- Keeps dust off the two fibre faces of an optical module in transport and storage; pulled out by hand before use and put back afterwards.
- Datum: the flat face round the port mouths.
- Ports: two, 4.69 mm square with 0.3 mm corner radii, 6.25 mm apart, 10.6 mm deep. Each is open on one side through a 3.4 mm wide keyway.
- In each port, on its axis, stands a receptacle barrel of 2.9 mm diameter. Its end face, with the fibre bore, lies 7.7 mm behind the datum.
- It must stay in when the module is shaken or dropped in its box, and must leave no fluff or crumbs.
- 100,000 a year.

Filling the ports isn't enough, because each is open along its keyway. The fibre faces have to be capped themselves. So each peg has a bore in its end, 2.8 mm in diameter and 4 mm deep, that goes 2.3 mm over the barrel and grips it by 0.1 mm. The bore's floor stays 1.7 mm clear of the barrel's end.

The pegs are 4.79 mm square, 0.1 mm over the port, and hold by friction. They are 10 mm long, which leaves 0.6 mm to the port's end, and their tips are chamfered by 0.3 mm to find the mouth.

One grip, 13.4 x 6.2 x 4.2 mm, joins both pegs, so one pull clears both ports. The plug is silicone, soft enough for these tight fits and free of fibres. It is transfer moulded in one piece, parted where the pegs meet the grip.

The model, in FreeCAD:

```python
"""Dust plug. A grip with two pegs, 0.1 tight in the LC ports, whose bores cap the receptacles; the origin lies on the grip's end."""

import FreeCAD as App
import Part
from FreeCAD import Vector

PORT = 4.69
PORT_PITCH = 6.25
PORT_YS = (-PORT_PITCH / 2, PORT_PITCH / 2)  # transmit, receive
WALL = 0.8
CORNER_R = 0.5
FLOOR_R = 0.3
PLAY = 0.1
GRIP_L = 4.2
GRIP_W = 13.4
GRIP_H = 6.2
PEG_L, PEG_BORE_DEPTH = 10, 4
BARREL_D = 2.9


def rounded_block(x, y, z, r, centre):
    block = Part.makeBox(x, y, z, centre - Vector(x / 2, y / 2, 0))
    uprights = [e for e in block.Edges if e.BoundBox.ZLength > z / 2]
    return block.makeFillet(r, uprights)


plug = rounded_block(GRIP_H, GRIP_W, GRIP_L, WALL, Vector(0, 0, 0))
bottom = min(plug.Faces, key=lambda f: f.CenterOfMass.z)
plug = plug.makeFillet(CORNER_R, bottom.Edges)

for y in PORT_YS:
    peg = rounded_block(PORT + PLAY, PORT + PLAY, PEG_L, CORNER_R, Vector(0, y, GRIP_L))
    top = max(peg.Faces, key=lambda f: f.CenterOfMass.z)
    peg = peg.makeChamfer(FLOOR_R, top.Edges)
    bore = Part.makeCylinder(
        (BARREL_D - PLAY) / 2,
        PEG_BORE_DEPTH + 1,
        Vector(0, y, GRIP_L + PEG_L - PEG_BORE_DEPTH),
    )
    plug = plug.fuse(peg.cut(bore))

result = plug.removeSplitter()
Part.show(result)
```
